- Seals a conduit hub to the flat roof of an outdoor meter box against rain, from -30 to 60 °C.
- Datum: the hub's axis (mm).
- Hub above: flange 82.6 x 70 with 5 mm corners, hollow inside a 60.5 circle. Four round pads, 9 to 9.2 across, stand 1.2 below the flange at 66.7 x 54 spacing and seat metal to metal on the roof.
- Roof below: a raised rim round the wire entry, whose foot runs out at about 60 across.
- The four hub screws pass through the pads, so the pads fix the gap, not the tightening.
- 50,000 a year.

With the gap fixed at 1.2 mm by the pads, thickness alone sets the squeeze. A sheet of 1.5 mm is pressed by 0.3 mm, or 20%, however hard the screws are driven. EPDM stands sun, rain and the cold limit.

The outline is 81.6 x 69 mm, half a millimetre inside the flange all round before it is squeezed. Solid rubber keeps its volume, so at 1.2 mm thick it spreads by a quarter: the band of 10.5 mm at the middle of each short end grows about 1.3 mm a side, and some 0.8 mm of black edge can show there. The seal doesn't suffer. The centre hole is 60.5 mm: it matches the flange's hollow and, until it is squeezed, just clears the foot of the roof's rim. Pressed, its edge creeps about 1 mm onto that foot at the short ends; the hub is hollow above, so nothing pinches it there.

Four holes of 9.4 mm let the pads through with a little play. They leave webs of about 2.8 mm to the outer edge, which a steel-rule die can still cut cleanly. A flat shape of one thickness needs no mould.

The model, in build123d:

```python
"""Hub gasket."""

from build123d import *

HUB_HOLES = (66.7, 54)
HUB_L = 82.6
HUB_W = 70
HUB_CORNER = 5
HUB_D = 66.5
HUB_WALL = 3
PAD_D = 9  # the hub's four pads seat on the roof and set the gasket's squeeze
GASKET_T = 1.5

with BuildPart() as gasket:
    with BuildSketch():
        RectangleRounded(HUB_L - 1, HUB_W - 1, HUB_CORNER)
        Circle(HUB_D / 2 - HUB_WALL, mode=Mode.SUBTRACT)
        with GridLocations(*HUB_HOLES, 2, 2):
            Circle(PAD_D / 2 + 0.2, mode=Mode.SUBTRACT)
    extrude(amount=GASKET_T)

result = gasket.part
```
